Design the hollow spindle of a CNC rotary indexer, 400 a year, which carries a faceplate and work, turns at up to 28 rpm and lets a 36 mm bar through. Measured back from its nose end, it meets the faceplate's 100 mm seat over the first 9 mm, a 100 mm lip seal at 9.5 to 17.5, an 80 mm bore taper bearing at 20 to 40, a worm wheel with a 61 mm bore and 10 mm web seated at 51, a 60 mm lip seal at 91 to 99, a 60 mm bore taper bearing at 103 to 120, a spacer behind it, and a brake disc at 141.1 with a 1.6 mm shim ahead of it. It slides in from the front through the first seal and bearing, and the rest follow from behind; the front bearing carries 2.3 kN, the wheel gives 206 N m, the brake disc holds 250 N m, and coolant reaches the front.

The bearings and seals need true, smooth seats on one axis, so the spindle is turned from tempered 42CrMo4, and nose face, bearing shoulder, seal tracks and seats are ground in one holding. The front seal's track, nearest the coolant, is induction hardened.

- **Bore:** 40 mm, 2 mm clear of the bar all round.
- **Bearing seats:** 80.02 mm in front, a press fit. The rear is 60 mm, so its bearing can slide as the preload is set.
- **Wheel seat:** 60.98 mm for only 10 mm. The wheel passes freely over the 60 mm length behind it and can be trued within 0.02 mm of play.
- **Tapers:** one behind the nose and one at the tail lead the seals' lips on.
- **Tail:** it ends at 139.5 mm, leaving the shim's 1.6 mm. Eight M5 threads clamp the stack, and four 5 mm pins at 25 mm radius can carry the holding torque: 250 / (4 × 0.025) = 2.5 kN each.

The part in FreeCAD (millimetres):

```python
"""Spindle. Heights run back from the faceplate's front face, so the nose end is at 23."""

import FreeCAD as App
import Part
from FreeCAD import Vector
from math import cos, radians, sin, tan

FIT = 0.02
GRIP = 0.02
PITCH = {3: 0.5, 4: 0.7, 5: 0.8, 6: 1, 8: 1.25}


def holes(plane, places, d, depth, pitch=0):
    """Like holes under a plane. Tapped ones are drawn at the major diameter."""
    r, core = d / 2, round(d - pitch + 0.001, 1) / 2
    drilled = depth + 2 * pitch
    profile = [(0, 0), (r, 0), (r, -depth)]  # depth of the full diameter, or of the thread
    if pitch:
        profile += [(core, -depth), (core, -drilled)]
    profile.append((0, -drilled - core * tan(radians(20))))
    tool = turned(profile)
    return [tool.transformed((plane * App.Placement(Vector(u, v, 0), App.Rotation())).toMatrix()) for u, v in places]


def tapped(plane, places, size, depth):
    return holes(plane, places, size, depth, PITCH[size])


def pin_holes(plane, places, d, depth):
    """Drilled holes for coiled spring pins, which fill both holes without play and give where they are out of line."""
    return holes(plane, places, d, depth)


def polar(r, angle):
    return r * cos(radians(angle)), r * sin(radians(angle))


def ring(d, count, start=0.0):
    return [polar(d / 2, start + 360 * k / count) for k in range(count)]


def chamfered(profile):
    """The corners of a profile; a third number breaks its corner by so much."""
    points = []
    for k, (u, v, *edge) in enumerate(profile):
        corner = Vector(u, 0, v)
        if edge:
            for p in (profile[k - 1], profile[(k + 1) % len(profile)]):
                side = Vector(p[0], 0, p[1]) - corner
                points.append(corner + side * (edge[0] / side.Length))
        else:
            points.append(corner)
    return points


def turned(profile):
    """A turned piece, from the radii and heights of its half section."""
    points = chamfered(profile)
    face = Part.Face(Part.makePolygon(points + points[:1]))
    return face.revolve(Vector(0, 0, 0), Vector(0, 0, 1), 360)


def top(z):
    return App.Placement(Vector(0, 0, z), App.Rotation())


def under(z):
    return App.Placement(Vector(0, 0, z), App.Rotation(Vector(1, 0, 0), 180))


NOSE_R = 50
NOSE_AT = 23
BORE_R = 20
LAND_AT = 32
LAND_GAP = 0.5
PLATE_PIN, DRIVE_PIN = 8, 5  # spring pins carry the torque into the faceplate, and from the wheel and the brake disc
FRONT_BEARING, FRONT_BEARING_AT = (80, 110, 20), 43  # 32916
REAR_BEARING = (60, 85, 17)
SEAL_TRACK = 7.5  # from the back of a DIN 3760 seal, 8 wide, to the end of its track
FRONT_SEAL_AT = LAND_AT + LAND_GAP
DISC_AT = 164.1
SHIM_T = 1.6  # ground to the measured stack: first the spacer, for the brake disc's gap, then the shim, for 0.04 of preload on the bearings
SPINDLE_END = DISC_AT - SHIM_T
FRONT_SEAT_R, REAR_SEAT_R = (FRONT_BEARING[0] + GRIP) / 2, REAR_BEARING[0] / 2
WHEEL_AT = 74
WHEEL_WEB = 10
WHEEL_BORE_R = 30.5
SPINDLE = [(BORE_R, NOSE_AT, 1), (NOSE_R - FIT / 2, NOSE_AT, 1.5), (NOSE_R - FIT / 2, FRONT_SEAL_AT + SEAL_TRACK), (NOSE_R - 1.7, FRONT_BEARING_AT), (FRONT_SEAT_R, FRONT_BEARING_AT),
           (FRONT_SEAT_R, WHEEL_AT, 0.5), (WHEEL_BORE_R - FIT / 2, WHEEL_AT), (WHEEL_BORE_R - FIT / 2, WHEEL_AT + WHEEL_WEB), (REAR_SEAT_R, WHEEL_AT + WHEEL_WEB + 2),
           (REAR_SEAT_R, SPINDLE_END - 5), (REAR_SEAT_R - 1.5, SPINDLE_END), (BORE_R, SPINDLE_END, 0.5)]  # tapers lead the seals' lips on
NOSE_TAPS, NOSE_PINS = tapped(under(NOSE_AT), ring(78, 4), 8, 13), pin_holes(under(NOSE_AT), ring(78, 2, 20), PLATE_PIN, 10)
WHEEL_TAPS, SHOULDER_PINS = tapped(top(WHEEL_AT), ring(70, 8, 22.5), 5, 12), pin_holes(top(WHEEL_AT), ring(70, 4), DRIVE_PIN, 8)
END_TAPS, END_PINS = tapped(top(SPINDLE_END), ring(50, 8), 5, 12), pin_holes(top(SPINDLE_END), ring(50, 4, 22.5), DRIVE_PIN, 8)

part = turned(SPINDLE)
part = part.cut(NOSE_TAPS + NOSE_PINS + WHEEL_TAPS + SHOULDER_PINS + END_TAPS + END_PINS)

result = part
Part.show(result)
```
